Between a drone's boom and the wing above it there's a gap that needs closing, and a power plug that needs holding in it. Take the boom's axis as z = 0, y forward.

The boom is a 55 mm tube. Two metal saddles carry all rotor loads; their facing sides are at y = 35.5 and -110.5. The wing's lower face is at z = 43.5 at the front saddle, 44 at the plug and 48 at the rear saddle. The plug is 40 mm across the boom and 16 mm along it, centred on y = -19.1, with its underside at z = 29. The wing's socket, also 40 x 16 mm and in line with the plug, reaches down to z = 41 and pushes down on it with about 60 N as the boom is bolted up. The boom's bolts have 0.25 mm of play all round. Its leads drop into the boom through a slot 26 mm across and 14 mm along, corners 5 mm; the tube's edge there is sharp and 0.7 mm thick.

Keep it slim, since it stands in the airflow. Fairings beyond the saddles will match your width. 300 a year.

Rotor loads bypass this piece, so it is a thin fairing with one solid place for the plug. PA12 printed from powder takes the curved seats on boom and wing without a tool, and it insulates the leads from the metal tube.

- It is 46 mm wide, which leaves 2.9 mm beside the 40 mm plug. It fills the space between the saddles with 0.2 mm to spare at each end.
- The underside is hollowed to the boom with 0.1 mm for glue. The top stops 0.3 mm below the wing, so the saddles and not the fairing set the height.
- The plug sits in a 40.2 x 16.2 mm pocket. Its floor at z = 29 lies just over the tube, which backs it against the 60 N.
- From z = 40 up, just above the plug, the pocket widens to 41.6 x 17.6 mm, because the socket's lowest 2.7 mm enter it. At the plug's size they would have 0.1 mm a side where the bolts alone allow 0.25 mm, and the socket could catch on the rim. The wider part gives it 0.8 mm a side and leaves walls of 2.2 mm beside it and 1.2 mm ahead and behind.
- A 1 mm lip reaches down through the slot to z = 22 and covers the sharp edge.
- Ahead of and behind the plug it is only a 1 mm wall, open above and below.

The model, in CadQuery:

```python
"""Pylon. Fills the room between the saddles and carries the boom's plug; its lip lines the boom's cable slot."""

import math
import cadquery as cq

GLUE = 0.1  # bond line
WING_FOIL = ((0.065, 0.30, 0.19), (0.04, 0.25, 0.055))
CURVED = 0.6  # share of the chord ahead of the straight part
EDGE = 1.2  # half the trailing edge's thickness
WING_Z = 345
BREAK = 480
CENTRE = ((0, 104, 288), (BREAK, 86, 256))
SPAR = 22
BOLT_YS = (40, -115)
SEAT_Z = -12
POWER_PLUG = (40, 16)
MATE_GAP, SOCKET_PLAY = 1, 0.8  # the plug stops short of the wing's socket, which has this room on each side
BOOM_X, BOOM_Z = 430, 292
BOOM = 55
SADDLE_T = 9
SADDLE_TOP = WING_Z + SEAT_Z - BOOM_Z
PYLON = 46
BUSH_WALL = 1
BOOM_CABLE_SLOT = (26, 14, 5)
SHELL = 1.0


def block(width, y0, y1, z0, z1):
    return cq.Workplane("XY", origin=(0, (y0 + y1) / 2, z0)).rect(width, y1 - y0).extrude(z1 - z0)


def station(plan, x):
    (x0, le0, chord0), (x1, le1, chord1) = plan
    share = (x - x0) / (x1 - x0)
    return le0 + (le1 - le0) * share, chord0 + (chord1 - chord0) * share


def flank(le, chord, form, inset=0):
    """Points (y, height) of one flank: a cubic from the nose, then the end of its straight part."""
    nose, crest, slope = form

    def line(ahead):
        return le - chord + ahead, EDGE + slope * ahead - inset * math.hypot(1, slope)

    return [
        (le - inset, 0),
        (le - inset, nose * chord - 1.5 * inset),
        line((1 - crest) * chord),
        line((1 - CURVED) * chord),
        line(max(0, inset)),
    ]


SOCKET_Y = -SPAR / 2 - GLUE - POWER_PLUG[1] / 2


def under_wing(skirt=30):
    """All that lies above the wing's lower face, in the boom's frame."""
    le, chord = station(CENTRE, BOOM_X - PYLON / 2)
    side = [(y, -z) for y, z in flank(le, chord, WING_FOIL[1], inset=-0.3)]
    return (
        cq.Workplane("YZ", origin=(-BOOM, 0, WING_Z - BOOM_Z))
        .bezier(side[:4])
        .lineTo(*side[4])
        .lineTo(side[4][0] - skirt / 10, skirt)
        .lineTo(side[0][0] + skirt / 10, skirt)
        .close()
        .extrude(2 * BOOM)
    )


front, rear = BOLT_YS[0] - SADDLE_T / 2 - 0.2, BOLT_YS[1] + SADDLE_T / 2 + 0.2
shelf, (width, length, radius) = SADDLE_TOP - 12, BOOM_CABLE_SLOT


def lip(inset):
    return (
        cq.Workplane("XY", origin=(0, SOCKET_Y, shelf))
        .rect(width - 2 * inset, length - 2 * inset)
        .extrude(-7)
        .edges("|Z")
        .fillet(radius - inset)
    )


pylon = block(PYLON, rear, front, 10, 60)
for y0, y1 in (
    (rear + SHELL, SOCKET_Y - POWER_PLUG[1] / 2 - 2),
    (SOCKET_Y + POWER_PLUG[1] / 2 + 2, front - SHELL),
):
    pylon = pylon.cut(block(PYLON - 2 * SHELL, y0, y1, 0, 60))

plug = (
    cq.Workplane("XY", origin=(0, SOCKET_Y, shelf))
    .rect(POWER_PLUG[0] + 2 * GLUE, POWER_PLUG[1] + 2 * GLUE)
    .extrude(40)
)
# wider above the plug, where the socket enters
socket = (
    cq.Workplane("XY", origin=(0, SOCKET_Y, SADDLE_TOP - MATE_GAP))
    .rect(POWER_PLUG[0] + 2 * SOCKET_PLAY, POWER_PLUG[1] + 2 * SOCKET_PLAY)
    .extrude(30)
)
boom = cq.Workplane("XZ", origin=(0, 100, 0)).circle(BOOM / 2 + GLUE).extrude(300)

pylon = (
    pylon.cut(plug)
    .cut(socket)
    .cut(boom)
    .union(lip(2 * GLUE))
    .cut(lip(2 * GLUE + BUSH_WALL))
    .cut(under_wing())
)

result = pylon
```
